This gear turns the counting hand of a dial indicator, once for every four turns of a 12-tooth steel pinion. The pinion is module 0.3, shifted out by 0.4 module, and stands at 9.04 mm centres, 0.04 mm of which is running gap. The gear is fixed on a steel arbor, 2.02 mm across, against a collar 3.02 mm across. Between the wheel below and the part above it there is 1.7 mm, with the collar's face 0.5 mm up. A fixed stud comes within 7.7 mm of its axis. A hairspring loads it with up to 0.4 N mm, and it is jerked when the plunger snaps back. 1,500 a year.

A 4:1 ratio from 12 teeth gives 48. Its teeth are shifted in by 0.4 module, which balances the pinion's shift and keeps the 9.0 mm nominal centres. The tip diameter is then 14.76 mm, which leaves 0.3 mm to the stud.

It is 1 mm thick, which leaves 0.2 mm under the part above. The load at the teeth is only 0.4 / 7.2 = 0.06 N, so thickness serves the grip on the arbor more than the teeth. The bore is 2.0 mm, 0.02 mm tight.

Four 3.2 mm windows take out 32 of about 155 mm², a fifth, so there is less to jerk. They leave a rim 1.2 mm deep under the teeth.

C260 brass runs well with a hardened pinion. The blank is laser-cut, and the bore is reamed before hobbing, so that the teeth run true to it.

CAD program (FreeCAD, mm):

```python
"""Counter wheel."""

import FreeCAD as App
import Part
from FreeCAD import Vector
from math import acos, cos, degrees, pi, radians, sin, tan


def polar(r, angle):
    return Vector(r * cos(radians(angle)), r * sin(radians(angle)), 0)


MODULE = 0.3
BACKLASH, SHIFT = 0.03, 0.4  # pinions are shifted out, wheels in
COUNTER_WHEEL = 48
WHEEL_T = 1
ARBOR_D = 2
WINDOW_D, WINDOW_R = 3.2, 3.9  # four holes lighten the wheel


def tip_d(teeth, shift):
    return MODULE * (teeth + 2 + 2 * shift)


def gear(teeth, shift):
    """Outline of a 20 degree involute gear, with a tooth on +x."""
    pitch, tip = MODULE * teeth / 2, tip_d(teeth, shift) / 2
    base, root = pitch * cos(radians(20)), pitch - MODULE * (1.25 - shift)
    start, thickness = max(base, root), MODULE * (pi / 2 + 2 * shift * tan(radians(20))) - BACKLASH / 2

    def involute(r):
        return tan(acos(base / r)) - acos(base / r)

    def flank(r, side, k=0):
        half = thickness / (2 * pitch) + involute(pitch) - involute(max(r, base))
        return polar(r, 360 * k / teeth + side * degrees(half))

    middle = (start + tip) / 2
    outline = []
    for k in range(teeth):
        if root < base:
            outline.append(Part.LineSegment(flank(root, -1, k), flank(base, -1, k)))
        outline += [
            Part.Arc(flank(start, -1, k), flank(middle, -1, k), flank(tip, -1, k)),
            Part.Arc(flank(tip, -1, k), polar(tip, 360 * k / teeth), flank(tip, 1, k)),
            Part.Arc(flank(tip, 1, k), flank(middle, 1, k), flank(start, 1, k)),
        ]
        if root < base:
            outline.append(Part.LineSegment(flank(base, 1, k), flank(root, 1, k)))
        outline.append(Part.Arc(flank(root, 1, k), polar(root, 360 * (k + 0.5) / teeth), flank(root, -1, k + 1)))
    return Part.Wire([curve.toShape() for curve in outline])


wheel = Part.Face(gear(COUNTER_WHEEL, -SHIFT)).extrude(Vector(0, 0, WHEEL_T))
holes = [Part.makeCylinder(ARBOR_D / 2, WHEEL_T)]
for i in range(4):
    holes.append(Part.makeCylinder(WINDOW_D / 2, WHEEL_T, polar(WINDOW_R, 90 * i)))

result = wheel.cut(holes)
Part.show(result)
```
